- Foot of a small mast on an underwater vehicle's back; it carries a translucent white lantern with antennas and a strobe. Salt water, 300 m, free to flood. Water flows past at up to 5 knots.
- Datum: hull axis, x aft from the mast's middle, z up.
- Hull: Ø205. M4 screws of 12 mm, on washers of 0.8 mm, enter it at x = −171 and 162; they reach 4.9 mm into blind threads 6 mm deep.
- Lantern's foot at z = 143: lens-shaped, x from −154 to 149, 76 wide. Its round-ended pocket of 140 x 38 mm is filled with resin.
- A feed-through, Ø20 up to z = 112, stands at x = −58; leads rise from it into the pocket.
- Strobe board upright on the centreline, with holes at x = −35 and 31, z = 152.
- Stub antenna Ø10 at x = 46.
- Make 20 a year.

This piece blends a round hull into a slim lantern and holds several small things in place. Printing it in PA12 powder gives all of that in one piece at 20 a year. It is painted black.

The outside tapers from about 109 mm wide at the hull to the lantern's 76 mm. Inside is a flooded room, so 300 m of depth doesn't load the walls. Above the flared foot the side walls are 5 to 6 mm thick about mid-length, and thicker toward toe and heel. Two 5 mm vents in the tail let water in, and the upper one lies just under the roof so that air gets out.

The screws sit in niches at toe and heel, outside the room, with 6 mm of solid plastic under their heads. A 30 mm column surrounds the feed-through and leads its wires up through a 7 mm hole. On top, a rim 2 mm high centres the lantern, two lugs take the strobe board's tapping screws, and a socket 3 mm deep holds the antenna.

The model, in FreeCAD:

```python
"""Sail base."""

import math

import FreeCAD as App
import Part
from FreeCAD import Vector

HULL_D = 205
HULL_R = HULL_D / 2
BELT_GRIP = 4.9
WASHER_T = 0.8
PENETRATOR_D, PENETRATOR_TOP = 20, 112
SEAT_R = HULL_R + 0.05  # of what lies on the hull
SAIL_BASE = [(82, 1576, 1966, 57, 27, 16), (112, 1606, 1945, 43, 16, 11), (143, 1626, 1929, 38, 15, 10)]  # height, nose, tail, half widths: most, nose, tail
SAIL_ROOM = [(80, 1624, 1926, 44, 12, 7), (137, 1636, 1920, 33, 10, 6)]  # flooded
SAIL_AT, SAIL_CORNER, SAIL_WIDEST = 1780, 4, 0.45
SAIL_SCREWS, SAIL_SCREW_L, SAIL_NICHE_D = (-171, 162), 12, 14  # in niches at toe and heel
SAIL_SCREW_SEAT = HULL_R - BELT_GRIP + SAIL_SCREW_L - WASHER_T
POT_L = 140
POT_W = 38
POT_LIP = 2
STROBE_X = -2
STROBE_Z = 161
STROBE_HOLES = [(-33, -9), (33, -9)]
STROBE_LUG = (8, 10)
WHIP_X = 46
WHIP_D = 10
SAIL_LEAD, SAIL_LEAD_HOLE, SAIL_COLUMN = -58, 7, 30  # the penetrator under the sail
BOARD_T = 1.6
CLEARANCE = {3: 3.4, 4: 4.5, 5: 5.5}


def bore(d, depth, above=0):
    """A flat-bottomed hole from z = above down to -depth."""
    return Part.makeCylinder(d / 2, depth + above, Vector(0, 0, -depth))


def cut(piece, tool, places, rotation=App.Rotation()):
    """Takes the tool out of the piece, at each place."""
    for place in places:
        piece = piece.cut(tool.transformed(App.Placement(Vector(*place), rotation).toMatrix()))
    return piece


def lens(z, nose, tail, half, nose_half, tail_half):
    """A waterline of the sail: two arcs between a flat nose and a flat tail."""
    a, b = nose - SAIL_AT, tail - SAIL_AT
    widest = Vector(a + (b - a) * SAIL_WIDEST, half, z)
    circle = Part.Arc(Vector(a, nose_half, z), widest, Vector(b, tail_half, z)).toShape().Curve
    centre, radius = circle.Center, circle.Radius

    def corner(x, out):
        """Start, middle and end of a rounded corner, from the flat to the arc."""
        cx = x - out * SAIL_CORNER
        cy = centre.y + math.sqrt((radius - SAIL_CORNER) ** 2 - (cx - centre.x) ** 2)
        c = Vector(cx, cy, z)
        to_flat = Vector(out, 0, 0)
        to_arc = (c - centre).normalize()
        to_middle = (to_flat + to_arc).normalize()
        return [c + d * SAIL_CORNER for d in (to_flat, to_middle, to_arc)]

    left = corner(a, -1) + [widest] + corner(b, 1)[::-1]
    right = [Vector(p.x, -p.y, p.z) for p in reversed(left)]
    edges = []
    for side, other in ((left, right), (right, left)):
        for i in (0, 2, 4):
            edges.append(Part.Arc(*side[i:i + 3]).toShape())
        edges.append(Part.LineSegment(side[-1], other[0]).toShape())
    return Part.Wire(edges)


def slab(length, width, z0, z1):
    """A round-ended block between two heights."""
    r, x = width / 2, (length - width) / 2
    outline = Part.Wire([
        Part.LineSegment(Vector(-x, -r, z0), Vector(x, -r, z0)).toShape(),
        Part.Arc(Vector(x, -r, z0), Vector(x + r, 0, z0), Vector(x, r, z0)).toShape(),
        Part.LineSegment(Vector(x, r, z0), Vector(-x, r, z0)).toShape(),
        Part.Arc(Vector(-x, r, z0), Vector(-x - r, 0, z0), Vector(-x, -r, z0)).toShape(),
    ])
    return Part.Face(outline).extrude(Vector(0, 0, z1 - z0))


LANTERN_FOOT = SAIL_BASE[-1][0]


def pot_lip(z0):
    """The rim that centres the lantern."""
    return slab(POT_L - 0.6, POT_W - 0.6, z0, z0 + POT_LIP).cut(slab(POT_L - 4, POT_W - 4, z0, z0 + POT_LIP))


piece = Part.makeLoft([lens(*row) for row in SAIL_BASE], True, True)
piece = piece.cut(Part.makeLoft([lens(*row) for row in SAIL_ROOM], True, True))
piece = piece.fuse(Part.makeCylinder(SAIL_COLUMN / 2, 45, Vector(SAIL_LEAD, 0, LANTERN_FOOT - 45))).removeSplitter()
piece = piece.cut(Part.makeCylinder(SEAT_R, 500, Vector(-250, 0, 0), Vector(1, 0, 0)))
piece = piece.fuse(pot_lip(LANTERN_FOOT)).removeSplitter()
piece = cut(piece, bore(SAIL_NICHE_D, 0, 30).fuse(bore(CLEARANCE[5], 10)), [(x, 0, SAIL_SCREW_SEAT) for x in SAIL_SCREWS])
piece = cut(piece, bore(PENETRATOR_D + 0.3, 15).fuse(bore(SAIL_LEAD_HOLE, 0, 40)), [(SAIL_LEAD, 0, PENETRATOR_TOP)])
for x, y in STROBE_HOLES:
    corner = Vector(STROBE_X + x - STROBE_LUG[0] / 2, BOARD_T / 2, LANTERN_FOOT)
    piece = piece.fuse(Part.makeBox(*STROBE_LUG, STROBE_Z + y + 4 - LANTERN_FOOT, corner))
piece = piece.removeSplitter()
piece = cut(piece, bore(2.3, STROBE_LUG[1]), [(STROBE_X + x, BOARD_T / 2, STROBE_Z + y) for x, y in STROBE_HOLES], App.Rotation(Vector(1, 0, 0), 90))
piece = cut(piece, bore(WHIP_D + 0.2, 3), [(WHIP_X, 0, LANTERN_FOOT)])
piece = cut(piece, bore(5, 30), [(SAIL_SCREWS[1], 0, z) for z in (118, 134)], App.Rotation(Vector(0, 1, 0), 90))  # vents in the tail

result = piece.removeSplitter()
Part.show(result)
```
